- Cools three insulated power packages that lose 10, 4 and 2 W, standing in a row on a circuit board in a fan-cooled power supply.
- Datum: the plane of the packages' backs, the board's top, and v along the air's way.
- Each package is fixed with an M3 x 8 screw, 18.3 above the board, at v 80.5, 98.5 and 111. The tabs are 2.7 to 3.5 thick.
- The board, 1.6 thick, takes M3 x 8 screws from below, 3 mm behind the datum plane at v 73 and 104.7.
- Room: v 66 to 118, 20 mm behind the plane, 28 mm above the board.
- 50,000 a year.

With the air running along v, the section can be constant along v too, and that makes it an aluminium extrusion: 6063-T6, sawn to 48 mm, then drilled and tapped in a jig.

A 6 mm spine gives the packages a flat back and spreads the rectifier's 10 W along the row. It is also thick enough for the screws: an M3 x 8 through a 2.7 mm tab goes in 5.3 mm and stays inside the spine. Behind it are six fins, 1.6 thick and 11 long at 5 mm pitch, so the air has gaps of 3.4 mm. The whole is 17 deep and 26.6 high, within the room.

The fins' pitch puts the middle of a gap at 18.3 mm, level with the package screws, so the drill breaks out between two fins and cuts neither.

Two tapped holes in the underside, on the spine's middle, take the board's screws with 6.4 mm of thread. Temperatures at full load are still to be tested.

The model, in CadQuery:

```python
"""PFC sink."""

import cadquery as cq

M3 = 3
SINK_U, SPINE, FIN, FIN_L, FIN_PITCH, FINS, DEVICE_Z = 35, 6, 1.6, 11, 5, 6, 18.3
SINKS = {"PFC sink": (69, 117), "Bridge sink": (118, 142)}  # from v, to v
SINK_FEET = {"PFC sink": (73, 104.7), "Bridge sink": (130, 139)}
CARD_U = 6.2
CARD_V = 93
PARTS = {"L1": ("filter choke", 50, 55.5), "L2": ("filter choke", 28, 55.5), "L3": ("boost choke", 60, 78), "C6": ("bulk capacitor", 67.5, 124),
         "T1": ("transformer", 24, 160.5), "T2": ("standby transformer", 63, 156.5), "J3": ("header", CARD_U + 3.5, CARD_V), "K1": ("relay", 11, 57),
         "D1": ("rectifier", SINK_U, 80.5), "Q1": ("mosfet", SINK_U, 98.5), "D2": ("diode", SINK_U, 111), "Q2": ("mosfet", SINK_U, 123.5), "Q3": ("mosfet", SINK_U, 136.5)}
ON_SINK = {"PFC sink": ("D1", "Q1", "D2"), "Bridge sink": ("Q2", "Q3")}


def sink_body(start, end):
    """An extruded comb; the devices lie on x = 0."""
    gap = FIN_PITCH - FIN
    gaps = (
        cq.Workplane("XZ", origin=(0, start, 0))
        .pushPoints([(-SPINE - FIN_L / 2, i * FIN_PITCH + FIN + gap / 2) for i in range(FINS - 1)])
        .rect(FIN_L, gap)
        .extrude(start - end)
    )
    return (
        cq.Workplane("XY", origin=(-SPINE - FIN_L, start, 0))
        .box(SPINE + FIN_L, end - start, (FINS - 1) * FIN_PITCH + FIN, centered=False)
        .cut(gaps)
        .edges("|Y")
        .fillet(0.6)
    )


name = "PFC sink"

start, end = SINKS[name]
device_holes = (
    cq.Workplane("YZ")
    .pushPoints([(PARTS[ref][2], DEVICE_Z) for ref in ON_SINK[name]])
    .circle(M3 / 2)
    .extrude(-(SPINE + 1))
)
feet = [(-SPINE / 2, v) for v in SINK_FEET[name]]
foot_holes = cq.Workplane("XY").pushPoints(feet).circle(M3 / 2).extrude(8)
foot_pilots = cq.Workplane("XY").pushPoints(feet).circle(1.25).extrude(10)

result = sink_body(start, end).cut(device_holes).cut(foot_holes).cut(foot_pilots)
```
